This is one of the two long side members of a turning fixture, on which frames are clamped for welding. The fixture turns about a level axis and stops at any angle.

From that axis, the beam's inner face is at 160 mm. End plates close both ends, 5,108 mm apart; they reach 220 mm out and, at the beam, 100 mm above and below the axis. Ten cross members, 100 mm wide and 200 mm high, are welded to the inner face. Their centres are at 50 mm from one end, then every 585 mm up to 4,730, and at 5,058 mm.

The beam carries 250 kg, spread along it, and about 30 kg of cross members. Treat the ends as hinged. It may sag 4 mm. Spatter falls on it all day. Number needed: 24 a year.

Sag decides this beam. Cross members and end plates leave a section 60 mm wide and 200 mm high, so the wall is what I choose.

Box tube of 60 × 200 × 4 mm in S235 has I = 8.9 × 10⁶ mm⁴ and weighs 79 kg. With the load and the cross members that makes 359 kg, or 3.5 kN. The sag at mid-length is about 3.3 mm. The stress is only 3,500 × 5,108 / 8 ÷ 89,000 = 25 MPa.

Turned on its side, the section is much weaker by itself. The cross members then tie it to the opposite beam, and the two work as one frame.

The tube is closed, so spatter and dust stay out once the end plates are on. It is sawn square to 5,108 mm and has no holes. It is painted after welding.

The part in CadQuery (millimetres):

```python
"""Ladder beam: x runs along it, z is up. The origin is the middle of its length and section, 190 mm beside the fixture's axis."""

import cadquery as cq

UPRIGHT_X = 2680
FACEPLATE_T = 32
END_PLATE_T = 20
FLEX_T = 3
FLEX_GAP = 20
WASHER_T = 3
LADDER_H = 200
BEAM_W = 60
LADDER_WALL = 4
RECESS = 4  # pilot depth on a reducer's output
RV125_OUT_Z = 52


def box_tube(length, w, h, wall):
    outline = cq.Workplane("XY").box(length, w, h).edges("|X").fillet(2 * wall)
    bore = cq.Workplane("XY").box(length, w - 2 * wall, h - 2 * wall).edges("|X").fillet(wall)
    return outline.cut(bore)


FLEX_L = FLEX_GAP + FLEX_T + WASHER_T
LADDER_HALF = UPRIGHT_X - RV125_OUT_Z + RECESS - FACEPLATE_T - FLEX_L - END_PLATE_T

result = box_tube(2 * LADDER_HALF, BEAM_W, LADDER_H, LADDER_WALL)
```
